This hub joins a bought rubber tyre to a hobby servo on a light indoor robot. The robot has two of them, and we build one robot a year.

Measure along the axle from the tyre's servo-side face. The tyre is 46 mm across and 22 mm wide. Its beads have free bores of 29 mm, from 0 to 3 mm, and 34 mm, from 19.5 to 22 mm. They should be stretched by 1 mm. Between the beads the tyre is 40.8 mm inside.

The servo carries a cross-shaped horn, 25 mm across, with arms 5 mm wide and 3 mm thick and an 8.6 mm boss. The horn's outer face is at 5.6 mm. An M3 screw comes in from the far side through a flat three-armed clamp that reaches 11 mm from the axis. The clamp's inner face is at 20 mm.

The hub takes 0.54 N m at stall, 5 N of weight and 4 N sideways at the tread.

Two hubs a year can't pay for a mould, so I print them in ABS.

The seats are 30 and 35 mm across, which stretches each bead by 1 mm. A 37 mm barrel between them keeps the tyre from sliding off and stays clear of its inside. The step up from the small seat is at 45°, so it prints without support with the small end down.

A cross-shaped pocket 4.6 mm deep takes the horn with 0.2 mm play at each side of its arms. At stall each arm pushes with about 540/(4 x 6.9) = 20 N on some 19 mm² of plastic, or 1 MPa, so the screw needn't carry the torque by friction. Above the boss the pocket closes in a cone, down to the 3.4 mm screw hole, again without support.

The outer face is dished by 1.5 mm, which puts the clamp's seat at 20 mm.

The part in build123d (millimetres):

```python
"""Front hub. z = 0 is its small end, 1 mm in from the tyre's servo-side face; z points away from the servo."""

from build123d import *

UP = (Align.CENTER, Align.CENTER, Align.MIN)
DOWN = (Align.CENTER, Align.CENTER, Align.MAX)
SHEET = 1.5
M3_HOLE = 3.4
EAR_T = 2.5
HORN_TOP = 17.1
HORN_BOSS = 8.6
ARM_REACH, ARM_W = 12.5, 5  # the cross horn inside each front hub
HUB_SMALL_D, HUB_LARGE_D, HUB_BARREL_D = 30, 35, 37
HUB_W, HUB_INSET, HUB_SEAT = 20.5, 1, 2  # under the tyre
HUB_DISH = 1.5
HUB_WALL = 1.6
FRONT_TYRE_X = 123.5
WING_X = 116
DRIVE_X = WING_X - SHEET - EAR_T


def hub_blank():
    """Two bead seats with a barrel between them."""
    small, large, barrel = HUB_SMALL_D / 2, HUB_LARGE_D / 2, HUB_BARREL_D / 2
    with BuildPart() as blank:
        with BuildSketch(Plane.XZ):
            Polygon((0, 0), (small - 0.4, 0), (small, 0.4), (small, HUB_SEAT), (barrel, HUB_SEAT + barrel - small), (barrel, HUB_W - HUB_SEAT), (large, HUB_W - HUB_SEAT), (large, HUB_W), (0, HUB_W), align=None)
        revolve(axis=Axis.Z)
    return blank.part


def cross(reach, width, boss):
    with BuildSketch() as arms:
        SlotOverall(2 * reach, width)
        SlotOverall(2 * reach, width, rotation=90)
        Circle(boss / 2)
    return arms.sketch


pocket = DRIVE_X + HORN_TOP - FRONT_TYRE_X - HUB_INSET
with BuildPart() as hub:
    add(hub_blank())
    extrude(cross(ARM_REACH + 0.2, ARM_W + 0.4, HORN_BOSS + 0.6), amount=pocket, mode=Mode.SUBTRACT)  # keyed on the horn
    with Locations((0, 0, pocket)):
        Cone(HORN_BOSS / 2 + 0.3, M3_HOLE / 2, 3, align=UP, mode=Mode.SUBTRACT)  # a roof that needs no support
    with Locations((0, 0, HUB_W)):
        Cone(HUB_LARGE_D / 2 - HUB_WALL - HUB_DISH, HUB_LARGE_D / 2 - HUB_WALL, HUB_DISH, align=DOWN, mode=Mode.SUBTRACT)
        Hole(M3_HOLE / 2)

result = hub.part
```
